The flat blade that carries a wafer in a handling robot has an open vacuum channel milled in its underside. This part closes the channel.

Origin at the wafer's centre, y toward the robot:
- The channel is 3.2 mm wide. It runs from x = −12 to 12 at y = 0, from there along x = 0 to y = 306, and across to a port at x = 10, y = 306.
- The blade is 36 mm wide. A recess 0.35 mm deep will be cut round the channel to suit this part.
- Nothing may stand below the blade's underside, which passes close over other wafers.
- At the port, air passes through, and an O-ring 5 mm across seals against this part from below.
- Vacuum: up to 81 kPa below ambient.
- One per robot, 60 a year.

What closes the channel must be thin, flat and airtight. I choose 0.3 mm stainless foil bonded into the recess. It leaves 0.05 mm for adhesive and ends flush with the blade's underside.

The foil follows the channel's path at a width of 8 mm, which gives a bond 2.4 mm wide on each side. At the cross branch it reaches 16 mm from the centre line, still 2 mm inside the blade's edge.

Air pressure pushes the foil into a gap only 3.2 mm wide. With the edges held, the stress is 0.081 × 3.2² / (2 × 0.3²) = 4.6 MPa, so it stays flat.

At the port there is a 2.2 mm hole. The foil's rounded end, 4 mm in radius, gives the O-ring a continuous metal seat. Laser cutting makes outline and hole in one pass without a die, and passivating finishes it.

The part in CadQuery (millimetres):

```python
"""Blade foil. The origin is on the robot's turning axis, so the wafer's centre, the brief's origin, is at y = -193. The blade's underside is z = 0, and z points up into the blade."""

import cadquery as cq

TRACK_X = 10
PORT_Y = 113
PORT_D = 2.2
BLADE_TIP = -218
LAND_L = 50
WAFER_Y = BLADE_TIP + LAND_L / 2  # the wafer's centre
FOIL_W = 8
FOIL_T = 0.3
SUCTION_X = 12


def channel(width, depth):
    """The vacuum's way under the blade, from the port to both ends of the cross branch, at the given width."""
    port = cq.Workplane("XY").moveTo(TRACK_X / 2, PORT_Y).slot2D(TRACK_X + width, width).extrude(depth)
    stem = cq.Workplane("XY").moveTo(0, (PORT_Y + WAFER_Y) / 2).rect(width, PORT_Y - WAFER_Y).extrude(depth)
    branch = cq.Workplane("XY").moveTo(0, WAFER_Y).slot2D(2 * SUCTION_X + width, width).extrude(depth)
    return stem.union(port).union(branch)


foil = channel(FOIL_W, FOIL_T).cut(
    cq.Workplane("XY").moveTo(TRACK_X, PORT_Y).circle(PORT_D / 2).extrude(FOIL_T)
)

result = foil
```
